This is the outer shot of a folding propeller blade, moulded over a finished core. The propeller is 930 mm across and turns clockwise seen from above. Datum: the blade's pivot, 35 mm from the shaft.

- Pivot: a 12 mm bush, 15 mm high, with a 1 mm washer at each end. An O-ring of 22 × 2 mm should rub on the upper one. The hub's boss stands 18 mm from the pivot.
- Core: a 27 mm disc, 4.3 mm thick, then a spar 3.1 mm thick at 70 mm and 1.9 mm at 270 mm, ending at 280 mm. It twists from 15° to 9°, and three pips reach the surface.
- Press: fills walls up to 4.5 mm.

At 4,000 rpm the blade lifts 115 N; in hover, at 2,600 rpm, 44 N. It flies in rain, and folds 90° each way. 360 a year.

The blade must be thick at its root, but the press fills only 4.5 mm. So PA6-GF30 is moulded over the core: at the root, (12.7 - 4.3) / 2 = 4.2 mm lies on each face. Beyond the core's end the blade is thin enough to be solid.

The root is a 34 mm disc, 1 mm clear of the boss, and 12.7 mm high, which leaves 0.3 mm of play between the washers. A groove 1.4 mm deep in its upper face squeezes the O-ring by 0.3 mm, for light friction.

An oval neck, 12.2 mm thick, fairs into the aerofoil by 56 mm. The chord is widest, 76 mm, at 110 mm. The pitch falls from 15° to 6° at the tip, 430 mm out.

The whole blade weighs about 153 g, centred some 170 mm from the shaft, so it pulls 4.6 kN at 4,000 rpm: 30 MPa on the bush, if the eye bears over its full height. As drawn it does not: 1° of draft from each face narrows the eye from 12.47 mm to 12.25 mm in the middle, where the core's 4.3 mm takes the load first, at up to 4,600 / (12 × 4.3) = 89 MPa. So both shots must be moulded with an eye 0.25 mm smaller, and the finished blade reamed straight through to 12.25 mm. It must pass a spin test.

CAD program (CadQuery, mm):

```python
"""Blade CW."""

import math
import cadquery as cq

ROOT_D, ROOT_T, ROOT_EDGE_R, ROOT_DRAFT = 34, 12.7, 2.5, 1
ROOT_BORE = 12.25
DRAG_RING_BORE, DRAG_RING_CORD, DRAG_GROOVE_W, DRAG_GROOVE_DEPTH, DRAG_GROOVE_DRAFT = 22, 2, 2.6, 1.4, 5  # O-ring in the root's upper face, squeezed by a seventh: the blade's friction
BLADE_ROWS = [(3, 15.5, -15.5, 0, 0, 12.2), (16, 16, -16.5, 0, 0, 12.2), (28, 17, -26, 7, 0.8, 11.4), (45, 19, -40, 13, 1.8, 10), (70, 22, -49, 15, 2.4, 8.8),
              (110, 26, -50, 14.5, 2.4, 7.8), (150, 27, -45, 13, 2.2, 7), (200, 22, -39, 11, 1.9, 6), (270, 16, -32, 9, 1.5, 4.6),
              (340, 10, -26, 7.5, 1.1, 3.3), (400, 4, -21, 6.5, 0.7, 2.2), (420, 0, -19, 6, 0.5, 1.9), (430, -7, -16, 6, 0.2, 1.6)]
BLADE_STATIONS = [3, 10, 16, 22, 28, 36, 45, 56, 70, *range(88, 380, 24), 396, 410, 420, 426, 430]
OVAL_TO, AEROFOIL_FROM = 16, 56  # the neck leaves the root as an oval, and fairs into the aerofoil
TWIST_AXIS_Y, TRAILING_T = -4, 1
TIP_DROOP = 6
CORE_TO, CORE_INSET, CORE_SHARE, CORE_LAND = 280, 3.5, 0.3, 0.5
CORE_GATE_X = -13  # a flat, on which its gate is cut flush
CORE_TAIL = (0.91, 0.55)  # where the core ends on the chord, at the root and at its tip
PIP_D, PIP_DRAFT, PIP_STATIONS, PIP_SHARE = 3, 5, (88, 184, 256), 0.35  # they centre the core in the second mould


def sin(degrees):
    return math.sin(math.radians(degrees))


def cos(degrees):
    return math.cos(math.radians(degrees))


def tan(degrees):
    return math.tan(math.radians(degrees))


def turned(outside):
    """A solid turned piece, from its outside as (diameter, z) in rising z."""
    points = [(0, outside[0][1]), *((d / 2, z) for d, z in outside), (0, outside[-1][1])]
    return cq.Workplane("XZ").polyline(points).close().revolve(360, (0, 0, 0), (0, 1, 0))


def blade_row(x):
    """Leading edge, trailing edge, pitch, camber and thickness at x, on curves that never overshoot the rows."""
    rates = [[(v - u) / (b[0] - a[0]) for u, v in zip(a, b)] for a, b in zip(BLADE_ROWS, BLADE_ROWS[1:])]
    slopes = [rates[0], *([2 * p * q / (p + q) if p * q > 0 else 0 for p, q in zip(a, b)] for a, b in zip(rates, rates[1:])), rates[-1]]
    k = max(k for k, row in enumerate(BLADE_ROWS[:-1]) if row[0] <= x)
    h = BLADE_ROWS[k + 1][0] - BLADE_ROWS[k][0]
    t = (x - BLADE_ROWS[k][0]) / h
    return [(1 + 2 * t) * (1 - t) ** 2 * a + t * (1 - t) ** 2 * h * p + t * t * (3 - 2 * t) * b + t * t * (t - 1) * h * q
            for a, b, p, q in zip(BLADE_ROWS[k], BLADE_ROWS[k + 1], slopes[k], slopes[k + 1])][1:]


def camber_point(x, share):
    """(y, z) of the blade's middle surface, a share of the chord behind the leading edge."""
    leading, trailing, pitch, camber, _ = blade_row(x)
    y = leading + (trailing - leading) * share
    arch = 4 * camber * share * (1 - share)
    return y, (y - TWIST_AXIS_Y) * tan(pitch) + arch - TIP_DROOP * (x / BLADE_STATIONS[-1]) ** 2


def eased(t):
    t = min(max(t, 0), 1)
    return t * t * (3 - 2 * t)


def aerofoil(x, nose, tail, thickness):
    """A section at x, between two shares of the chord."""
    faired = eased((x - OVAL_TO) / (AEROFOIL_FROM - OVAL_TO))
    points = []
    for angle in range(-90, 91, 9):  # from the trailing edge under the blade, round the nose and back over it
        root = sin(angle)
        y, z = camber_point(x, nose + (tail - nose) * root ** 2)
        foil = root * (1 - root ** 2) / 0.77  # fullest at a third of the chord
        oval = sin(2 * angle) * (1 + 0.3 * cos(2 * angle) ** 2) / 2
        points.append(cq.Vector(x, y, z + (faired * foil + (1 - faired) * oval) * (thickness - TRAILING_T / 2) + root * TRAILING_T / 2))
    skin = cq.Edge.makeSpline(points, parameters=list(range(len(points))))
    return cq.Wire.assembleEdges([skin, cq.Edge.makeLine(points[-1], points[0])])


def core_section(x):
    leading, trailing, _, _, thickness = blade_row(x)
    tail = CORE_TAIL[0] + (CORE_TAIL[1] - CORE_TAIL[0]) * x / CORE_TO
    return aerofoil(x, CORE_INSET / (leading - trailing), tail, CORE_SHARE * thickness + CORE_LAND)


def blade_body(sections, root_d, root_t, edge_r):
    """Sections faired into a round root, with the eye through it."""
    lean, top = tan(ROOT_DRAFT), root_t / 2
    root = turned([(root_d - root_t * lean, -top), (root_d, 0), (root_d - root_t * lean, top)]).edges("<Z or >Z").fillet(edge_r)
    eye = turned([(ROOT_BORE + 2 * ROOT_T * lean, -ROOT_T), (ROOT_BORE, 0), (ROOT_BORE + 2 * ROOT_T * lean, ROOT_T)])
    return cq.Workplane(obj=cq.Solid.makeLoft(sections)).union(root).cut(eye)


def whole_blade():
    lean, top = DRAG_GROOVE_DEPTH * tan(DRAG_GROOVE_DRAFT), ROOT_T / 2
    inner, outer = ((DRAG_RING_BORE + DRAG_RING_CORD + side * DRAG_GROOVE_W) / 2 for side in (-1, 1))
    floor = top - DRAG_GROOVE_DEPTH
    groove = (
        cq.Workplane("XZ")
        .polyline([(inner, top), (inner + lean, floor), (outer - lean, floor), (outer, top)])
        .close()
        .revolve(360, (0, 0, 0), (0, 1, 0))
        .edges("<Z")
        .fillet(0.5)
    )
    return blade_body([aerofoil(x, 0, 1, blade_row(x)[-1]) for x in BLADE_STATIONS], ROOT_D, ROOT_T, ROOT_EDGE_R).cut(groove)


def core_stock():
    """The core, with its pips still too long."""
    root_t, tip_d = CORE_SHARE * ROOT_T + CORE_LAND, PIP_D - ROOT_T * tan(PIP_DRAFT)
    core = blade_body([core_section(x) for x in BLADE_STATIONS if x <= CORE_TO], ROOT_D - 2 * CORE_INSET, root_t, CORE_LAND)
    core = core.cut(cq.Workplane("YZ", origin=(CORE_GATE_X, 0, 0)).rect(ROOT_D, ROOT_D).extrude(-ROOT_D))
    pip = turned([(tip_d, -ROOT_T / 2), (PIP_D, 0), (tip_d, ROOT_T / 2)])
    for x in PIP_STATIONS:
        core = core.union(pip.translate((x, *camber_point(x, PIP_SHARE))))
    return core


# The core is what the blade shares with its stock; the skin is the rest.
result = whole_blade().cut(core_stock()).mirror("XZ")
```
